- This part hangs a rocking front axle under the deck of a 3 kg robot car.
- Datum: centre of the rocking axis, which runs fore and aft; x left, y rearward, z up.
- Deck underside at z 13.5, with M3 screws from above at (±30, -6) and (±30, 8.5).
- The axle turns ±7° on two ball bearings of 5 mm bore, from y ±22.2 to ±26.2. A 5 mm shoulder bolt, M4, comes in from each end; its shoulder reaches in to y ±21.2.
- Bearing clamps reach in to y ±20, and their M3 screws, at x ±10, to y ±19. Each has a fork 8.2 wide, open at the top.
- Two motors lie across, 33 in diameter and 37 beyond x 33.5, axis at z -14.5, from x 9.2 outward. Their plugs, from x ±4.6 to ±8.8, stand up to z -7.6 and reach y 16.1. All rock with the axle.
- Loads, at different times: 380 N down on the rear bolt; 200 N rearward with 90 N up on the same bolt. Both act at the bearings.
- Indoor use; 1,500 a year.

The bolts need two supports in line, and the axle must drop in between its own clamps. A U of 2 mm 5052-H32, laser-cut and bent, straddles the motors and hangs inside the clamps.

Each leg is 45 wide at its bend. The rearward 200 N gives 200 x 12.5 / (45 x 2²/6) = 83 MPa there, and the 90 N with it 36 more. The downward 380 N, 12 beyond the start of that strip, gives 152 MPa. Yield is about 190.

The legs taper at 42° to a nose of 8 radius round the bolt hole. A clinched M4 standoff needs about 8 from its centre to the edge, and this nose gives it. A 45° taper with a nose of 15 radius leaves only 6.8, so the edge can bulge and the grip loosen. The plugs' nearest corners lie √(4.6² + 7.6²) = 8.9 from the rocking axis, so the nose clears them by 0.9 at full rock, and the motors by more. Reliefs 2 wide end each bend cleanly.

The 7.1 holes take clinched standoffs, 6 long, that pass through the forks and meet the bolts' shoulders. These holes are reamed in line after bending, because bending alone won't align them. Four 4.2 holes take clinch nuts, so the screws need no spanner below. The piece is anodised green before these fittings go in.

The model, in CadQuery:

```python
"""Rocker hanger.

The origin is the middle of the plate's underside, 11.5 above the rocking axis; x, y and z run as in the brief.
BELLY_Z, DECK_Z and PIVOT_Z are heights above the floor. HANGER_SCREWS count from the car's middle, AXLE_Y behind the axle.
"""

import math
import cadquery as cq

SHEET = 2.0
RELIEF = 2.0
CLINCH_HOLE = 4.2
BELLY_Z = 17.5
LOWER_POST = 48.0
DECK_Z = BELLY_Z + SHEET + LOWER_POST


def paired(*points):
    """Each point on the right side, then on the left."""
    return [(side * x, y) for x, y in points for side in (-1, 1)]


AXLE_Y = 78.0
PIVOT_Z = 54.0
PIVOT_SHOULDER = 5.0
PIVOT_BOSS = (7.1, 6.0)  # self-clinching standoff M4
BEARING_W = 4.0
BEARING_FLANGE = 0.8
UPRIGHT_Y = 25.0
HANGER_W = 70.0
HANGER_LEG = 45.0
HANGER_TAPER = 42.0
HANGER_NOSE = 8.0  # with the taper, leaves the clinched standoff 8 from its centre to the edge
HANGER_SCREWS = paired((30, -84), (30, -69.5))
BEARING_Y = UPRIGHT_Y - SHEET - BEARING_FLANGE
HANGER_Y = BEARING_Y + BEARING_W - PIVOT_SHOULDER - PIVOT_BOSS[1] + SHEET


def shifted(points, x, y):
    return [(u + x, v + y) for u, v in points]


pivot = DECK_Z - 2 * SHEET - PIVOT_Z
apex = (0, -HANGER_LEG / 2 * math.tan(math.radians(HANGER_TAPER)))

plate = (
    cq.Workplane("XY")
    .rect(HANGER_W, 2 * HANGER_Y)
    .extrude(SHEET)
    .edges("|Z")
    .fillet(3)
    .pushPoints([(0, -HANGER_Y), (0, HANGER_Y)])
    .rect(HANGER_LEG + RELIEF, 4 * SHEET)
    .cutBlind(SHEET)
    .pushPoints(paired(((HANGER_LEG + RELIEF) / 2, -HANGER_Y), ((HANGER_LEG + RELIEF) / 2, HANGER_Y)))
    .slot2D(4 * SHEET + RELIEF, RELIEF, 90)
    .cutBlind(SHEET)
    .pushPoints(shifted(HANGER_SCREWS, 0, AXLE_Y))
    .circle(CLINCH_HOLE / 2)
    .cutBlind(SHEET)
)

# The bend's inside radius is one thickness
bend = (
    cq.Workplane("XZ", origin=(0, HANGER_Y - 2 * SHEET, -SHEET))
    .moveTo(0, 1.5 * SHEET)
    .rect(HANGER_LEG, SHEET)
    .revolve(90, (0, 0), (-1, 0))
)

leg = (
    cq.Workplane("XZ", origin=(0, HANGER_Y, -SHEET))
    .polyline([(-HANGER_LEG / 2, 0), (HANGER_LEG / 2, 0), apex])
    .close()
    .extrude(SHEET)
    .edges("|Y")
    .edges("<Z")
    .fillet(HANGER_NOSE)
    .moveTo(0, -pivot)
    .circle(PIVOT_BOSS[0] / 2)
    .cutBlind(SHEET)
)

flange = bend.union(leg)
result = plate.union(flange).union(flange.mirror("XZ"))
```
